- Fastens a robot's outer skin to the level sheets at its top and bottom: four at the bottom edge, four at the top.
- Datum: the skin's inner face. The skin is upright 1.2 mm steel, and nothing may show on its outside.
- The level sheet has two screw holes 140 mm apart, 20.8 mm in from the skin. M4 screws come from its far side, and nobody can reach behind with a spanner.
- Those holes are 5.5 mm at the bottom and 7 mm at the top, to take up errors in the skin.
- Room at the tightest places: 31 mm inward, to the edge of an opening where a castor arm swings; 25 mm away from the level sheet; 195 mm along the skin, centred on the two holes.
- Load: the skin and its covers weigh about 8 kg, roughly 10 N for each place, plus handling. It comes off for repairs.
- 3,200 a year.

An angle does it: one leg against the skin, the other against the level sheet. It is 1.2 mm DC01, the same as the skin, so the two can be spot-welded with little mark outside. What mark is left is filled and sanded flush before painting. It is laser-cut and folded once.

The level leg is 30 mm wide. That puts the screw line 20.8 mm from the skin and leaves 9.2 mm beyond it for the nut. The upright leg is 20 mm high, enough for a row of spot welds. At 180 mm long, the angle runs 20 mm past each screw.

Since nobody can hold a nut, the two holes are 5.4 mm, for self-clinching M4 nuts pressed in before welding. The part is symmetrical end to end and works either way up, so all eight places take the same piece.

The part in build123d (millimetres):

```python
"""Shell rail. The origin lies midway between the two holes, on the face against the level sheet.
z points away from that sheet, y runs along the skin, and the skin's inner face is at x = 20.8."""

from build123d import *

SKIN_T = 1.2
WIDTH = 500
SIDE_X = WIDTH / 2
RAIL_L = 180
RAIL_W = 30
RAIL_H = 20
RAIL_PITCH = 140
RAIL_HOLE_X = 228
CLINCH = {4: (5.4, 7.9, 2), 5: (6.4, 8.7, 2), 6: (8.7, 11, 4)}  # hole, body, height


def grid(place, dx, dy, nx=2, ny=2):
    return [place * Pos((i - (nx - 1) / 2) * dx, (j - (ny - 1) / 2) * dy) for i in range(nx) for j in range(ny)]


def folded(plane, points, t, width, r=None):
    """Adds a folded strip, centred on the plane: one face runs through the points, the metal lies to their left."""
    face = [Vector(p) for p in points]
    ways = [(b - a).normalized() for a, b in zip(face, face[1:])]
    left = [Vector(-w.Y, w.X) for w in ways]
    back = [p + (m + n) * (t / (1 + m.dot(n))) for p, m, n in zip(face, left[:1] + left, left + left[-1:])]
    with BuildSketch(plane) as section:
        Polygon(*face, *reversed(back), align=None)
        for a, b, *corners in zip(ways, ways[1:], face[1:], back[1:]):
            inside, outside = reversed(corners) if a.cross(b).Z > 0 else corners
            fillet(section.vertices().sort_by_distance(inside)[0], r or t)
            fillet(section.vertices().sort_by_distance(outside)[0], (r or t) + t)
    extrude(section.sketch, amount=width / 2, both=True)


def pierce(places, d, reach=7):
    with Locations(*places):
        Cylinder(d / 2, 2 * reach, mode=Mode.SUBTRACT)


def across(side, y=0):
    """A section plane square to y; its x axis points to +x for side 1 and to -x for side -1."""
    return Plane((0, y, 0), (side, 0, 0), (0, -side, 0))


x = SIDE_X - SKIN_T - RAIL_HOLE_X
with BuildPart() as rail:
    folded(across(1), [(x - RAIL_W, 0), (x, 0), (x, RAIL_H)], SKIN_T, RAIL_L)
    pierce(grid(Pos(), 0, RAIL_PITCH, 1, 2), CLINCH[4][0])

result = rail.part
```
